- Reinforces the corner of a thin front trim where a door is hinged, and stops the open door.
- Datum: x = 0 on the hinge axis, outward positive; y = 0 on the back of the trim's flange, away from the opening positive; z = 0 on the trim's underside, inward negative. Seen from the front with y pointing up, outward is to the left.
- The trim is 2.28 mm sheet with a flange turned inward at y = 0, which ends at x = 22; the bracket stays on it for good.
- A pivot with an M10 × 1 thread screws in along y at z = -10.4.
- An M6 screw from the front at (67, 4.7) holds a side trim.
- At 105° the open door's face crosses z = 0 at x = 15.9. The door's end lies at y = -6.3 to -8.3, and the door runs on to negative y.
- A side trim's flange ends at y = -31.3.
- A push of 100 N on the open door's edge puts about 1.4 kN on the pivot and on the stop.
- 4,000 a year.

The trim's own 2.28 mm would give an M10 × 1 thread two turns. The bracket is 4.76 mm plate, which gives nearly five, and its edge is thick enough to take the door's 1.4 kN.

One bend does both jobs. The leg lies against the back of the trim's flange and carries the pivot. The flat part lies under the trim and runs out into an arm, with an 8.7 mm hole for a clinched M6 nut. The arm ends in a nose that reaches back 22 mm beside the door, with its edge at x = 15.9, where the door's face lands at 105°. It stops 2 mm short of the side trim's flange.

The pivot hole lies so near the bend that it runs into the radius. Cut flat, it would be pulled out of shape, so it is drilled and tapped in a jig after bending. The outline is laser-cut from mild steel, which bends and welds well.

CAD program (build123d, mm):

```python
"""Left hinge bracket, drawn from the middle of the panel: the brief's datum lies at (-407, 441.28, 0), and outward is -x."""

from math import cos, radians, sin
from build123d import *

GA13 = 2.28
PLATE_T, PLATE_BEND = 4.76, 3
RELIEF = 0.5  # corner notches reach this far past a bend
CLINCH_M6_HOLE = 8.7
BOX_D = 241
FRONT_T, FRONT_BEND = GA13, 1.5  # sheet and inner bend radius of trims and doors
FRONT_R = FRONT_BEND + FRONT_T
FRONT_NOTCH = FRONT_R + RELIEF
FACE = BOX_D + FRONT_T
OPENING_Y = 439
TONGUE_X = 429
SEAM_SCREW_X, SEAM_SCREW_Y = 474, 446
CORNER_X, CORNER_Y = (370, 502), (412, 484)  # edges of a hinge bracket
CORNER_LEG_X, CORNER_ARM_X, CORNER_R = 418, TONGUE_X + RELIEF, 3
CORNER_LEG_Y = OPENING_Y + FRONT_T
PIVOT_X = 407
PIVOT_IN = 12.7
PIVOT_Z = FACE - PIVOT_IN
COLLAR_H = 4
DOOR_FLOAT = 2
DOOR_Y = OPENING_Y - COLLAR_H - DOOR_FLOAT / 2
DOOR_DEPTH = 25.4
DOOR_STOP = 105
COLLAR_THREAD = (10, 1, 9, 1.6)
STOP_X = PIVOT_X + (PIVOT_IN - (BOX_D - PIVOT_Z) * cos(radians(DOOR_STOP))) / sin(radians(DOOR_STOP))


def across(axis, at):
    """The sketch plane square to an axis: y and z for "x", x and z for "y", x and y for "z"."""
    return {"x": Plane.YZ.offset(at), "y": Plane.XZ.offset(-at), "z": Plane.XY.offset(at)}[axis]


def outline(corners):
    """A closed sketch; a corner's third number is its radius."""
    with BuildSketch(mode=Mode.PRIVATE) as shape:
        Polygon(*[corner[:2] for corner in corners], align=None)
        for u, v, radius in [corner for corner in corners if len(corner) == 3]:
            fillet(shape.vertices().sort_by_distance((u, v, 0))[0], radius)
    return shape.sketch


def prism(axis, start, end, corners, mode=Mode.ADD):
    """Extrudes an outline along an axis."""
    extrude(across(axis, start) * outline(corners), end - start, dir=[float(axis == name) for name in "xyz"], mode=mode)


def oblong(u0, u1, v0, v1, *radius):
    """The corners of a rectangle between two pairs of edges."""
    return [(u0, v0, *radius), (u1, v0, *radius), (u1, v1, *radius), (u0, v1, *radius)]


def fold(axis, start, end, line, t, radius=None):
    """Adds sheet that is bent about an axis. The line follows one face, with the metal on its left."""
    radius = radius or t
    points = [Vector(p) for p in line]
    ways = [(b - a).normalized() for a, b in zip(points, points[1:])]
    face, back = [], []
    for p, before, after in zip(points, ways[:1] + ways, ways + ways[-1:]):
        q = p + Vector(0, 0, 1).cross(before + after) * (t / (1 + before.dot(after)))
        turn = before.cross(after).Z
        radii = ([radius + t], [radius]) if turn > 0 else ([radius], [radius + t]) if turn < 0 else ([], [])
        face.append((p.X, p.Y, *radii[0]))
        back.append((q.X, q.Y, *radii[1]))
    prism(axis, start, end, face + back[::-1])


def holes(axis, start, end, points, d):
    """Cuts round holes along an axis."""
    with BuildSketch(across(axis, start), mode=Mode.PRIVATE) as circles:
        with Locations(*points):
            Circle(d / 2)
    extrude(circles.sketch, end - start, dir=[float(axis == name) for name in "xyz"], mode=Mode.SUBTRACT)


def bent_hinge_bracket(hand):
    """Welded under a corner of an end trim; hand is 1 on the right and -1 on the left. Its leg doubles the flange.
    Its arm takes the side trim's screw, and ends in the nose that stops the open door."""
    (inner, outer), (near, far), leg = CORNER_X, CORNER_Y, CORNER_LEG_Y
    root = leg + PLATE_BEND + PLATE_T + CORNER_R
    with BuildPart() as bracket:
        prism("z", -PLATE_T, 0, [(inner, root - CORNER_R), (CORNER_ARM_X, root - CORNER_R), (CORNER_ARM_X, DOOR_Y, CORNER_R), (STOP_X, DOOR_Y, CORNER_R),
                                  (STOP_X, near, CORNER_R), (outer, near, CORNER_R), (outer, far, CORNER_R), (inner, far, CORNER_R)])
        fold("x", inner, CORNER_LEG_X, [(root, 0), (leg, 0), (leg, FRONT_NOTCH - DOOR_DEPTH)], PLATE_T, PLATE_BEND)
        prism("z", -PLATE_T, 0, oblong(CORNER_LEG_X, CORNER_ARM_X, leg, root, CORNER_R), Mode.SUBTRACT)
        holes("z", -PLATE_T, 0, [(SEAM_SCREW_X, SEAM_SCREW_Y)], CLINCH_M6_HOLE)
        if hand < 0:
            mirror(about=Plane.YZ, mode=Mode.REPLACE)
    return bracket.part


hand = -1

bent = bent_hinge_bracket(hand)
with BuildPart() as bracket:
    add(bent)
    holes("y", CORNER_LEG_Y, CORNER_LEG_Y + PLATE_T + PLATE_BEND, [(hand * PIVOT_X, PIVOT_Z - BOX_D)], COLLAR_THREAD[0])

result = bracket.part
```
